- Rear corner upright of a press's safety guard, where side frame and rear frame meet. It is used at the left and at the right.
- Heights from its foot, in mm; the guard is 675 high.
- Side rails, 35 square, come from the front, centred at 17.5 and 657.5.
- Rear rails, 35 square, come from the machine's middle, so from opposite sides on the two posts. They are centred at 57.5 and 657.5.
- Each rail's end carries an M8 button-head screw, head 14 across, turned with a 5 mm hexagon key.
- A 6 mm pane with rubber edging, 8.6 thick in all before the rubber is squeezed, enters from each of the two directions by 8.8, edging included, and is slid in from above.
- Load: people leaning on the guard. Indoors.
- 300 a year.

Two frames and two panes meet here, so the post needs grooves on adjoining sides. Stock 35 mm profile in 6063-T6 has one on every side, and it only needs sawing to 675 mm and drilling.

The groove's mouth is 8.2 mm, which squeezes the edging by 0.2 mm a side, and it is 9 mm deep, so it holds the edged pane. Behind the mouth it widens to 16.5 mm, and the 14 mm screw heads slide along inside. The post is pushed over the heads, and each screw is then tightened against the groove's lips.

To reach them, a 7.5 mm hole at each rail's height lets the 5 mm key through from the far side. Its corners measure 5.8 mm. The holes go right through the profile, so the same post serves left and right. Those for the side rails run front to back, those for the rear rails from side to side.

The model, in CadQuery:

```python
"""Corner post. Takes the rails and panes of both the side and the rear."""

import cadquery as cq

profile, guard_h, rear_guard_h = 35, 675, 635
slot_mouth, slot_lip, slot_room, slot_floor, core_d = 8.2, 2.2, 16.5, 9, 6.8  # slot B8
key_hole = 7.5


def key_holes(length, plane, base=0):
    """Where a key passes through a guard post to the screws of its two rails."""
    heights = (base + profile / 2, base + length - profile / 2)
    return (
        cq.Workplane(plane)
        .pushPoints([(0, z) for z in heights])
        .circle(key_hole / 2)
        .extrude(profile / 2, both=True)
    )


def guard_profile(length):
    """The four-slot profile."""
    face, mouth, room = profile / 2, slot_mouth / 2, slot_room / 2
    half = [(face, mouth), (face - slot_lip, mouth), (face - slot_lip, room), (face - slot_floor + room - mouth, room), (face - slot_floor, mouth)]
    groove = cq.Workplane("XY").polyline([*half, *((u, -v) for u, v in half[::-1])]).close().extrude(length)
    post = (
        cq.Workplane("XY")
        .box(profile, profile, length, centered=(True, True, False))
        .edges("|Z")
        .fillet(2)
        .faces(">Z")
        .workplane()
        .hole(core_d)
        .faces(">Z")
        .workplane()
        .rect(profile - 9.5, profile - 9.5, forConstruction=True)
        .vertices()
        .hole(5)
    )
    for angle in (0, 90, 180, 270):
        post = post.cut(groove.rotate((0, 0, 0), (0, 0, 1), angle))
    return post


result = (
    guard_profile(guard_h)
    .cut(key_holes(guard_h, "XZ"))
    .cut(key_holes(rear_guard_h, "YZ", guard_h - rear_guard_h))
)
```
